We need 300 a year of the front and side walls that hide the saddle of a wire cut EDM machine and keep spray off its guideways, while the saddle travels 205 mm each way, toward the operator and back. Measured from the saddle's middle and the floor, four brackets 50 mm wide hold the side walls from inside at 678 mm left and right, 110 mm before and behind the middle, between 677 and 722 mm high; a top plate of 1,360 x 680 mm lies on the walls at 793 mm, and a separate panel closes the rear, 340 mm behind the middle. The walls pass over a fixed skirt whose top is at 615 mm; its opening for the saddle is 1,030 mm wide and, at mid travel, begins 494 mm before the middle. Two light bellows are taped to the side walls' inner faces between 738 and 790 mm, and the top plate, the rear panel and a trough on it weigh up to 15 kg together.

The walls carry little, 15 kg besides their own 7 kg, but they move past the operator and get wet. I make them as one band of 2 mm DC01, laser cut, bent at the two front corners, and powder coated once the cover is welded together. One piece leaves no seam at the front; the only upright seams are at the rear panel.

The band is 1,360 mm wide and 680 mm deep, like the top plate. Its sides are 2 mm thick, so their inner faces meet the brackets at 678 mm. The front corners have an outside radius of 20 mm, because they travel 410 mm in front of a person. The band is 171 mm high, from 622 to 793 mm: it carries the top plate on its upper edge and clears the skirt by 7 mm. It has no holes, as brackets, top and rear panel are all welded on.

The band can't close the skirt's opening by itself: with the saddle fully back, 494 - 340 + 205 = 359 mm of it lie bare before the front wall and let spray onto the guideways, and as the saddle comes forward, the wall can crush a hand against the opening's edge. A fixed lip of that length on the wall would reach 410 mm past this edge with the saddle forward, into the operator.

I therefore ask the skirt's designer for a roll-up cover with 410 mm of draw, from a spring roller under the skirt's front edge to the saddle's front face, 285 mm before its middle. It should be 1,060 mm wide, to lap 15 mm under each side of the opening; its roll has 80 mm of room between the skirt's front and the bed. It needs stiff metal slats, guided at both sides close under the skirt's top, as a hand could press plain cloth down into the opening. The front wall passes above it, so the band needs neither holes nor a flange for it. The saddle must not run until this cover is fitted.

CAD program (CadQuery, mm):

```python
"""Saddle cover."""

import cadquery as cq

SHEET = 2  # thickness
SKIRT_HALF = 680
SADDLE_COVER = (2 * SKIRT_HALF, 680)
SADDLE_COVER_Z = (622, 795)
SADDLE_COVER_R = 20

height = SADDLE_COVER_Z[1] - SHEET - SADDLE_COVER_Z[0]

inside = (
    cq.Workplane("XY", origin=(0, SHEET / 2, SADDLE_COVER_Z[0]))
    .rect(SADDLE_COVER[0] - 2 * SHEET, SADDLE_COVER[1] - SHEET)
    .extrude(height)
    .edges("|Z and <Y")
    .fillet(SADDLE_COVER_R - SHEET)
)

cover = (
    cq.Workplane("XY", origin=(0, 0, SADDLE_COVER_Z[0]))
    .rect(*SADDLE_COVER)
    .extrude(height)
    .edges("|Z and <Y")
    .fillet(SADDLE_COVER_R)
    .cut(inside)
)

result = cover
```
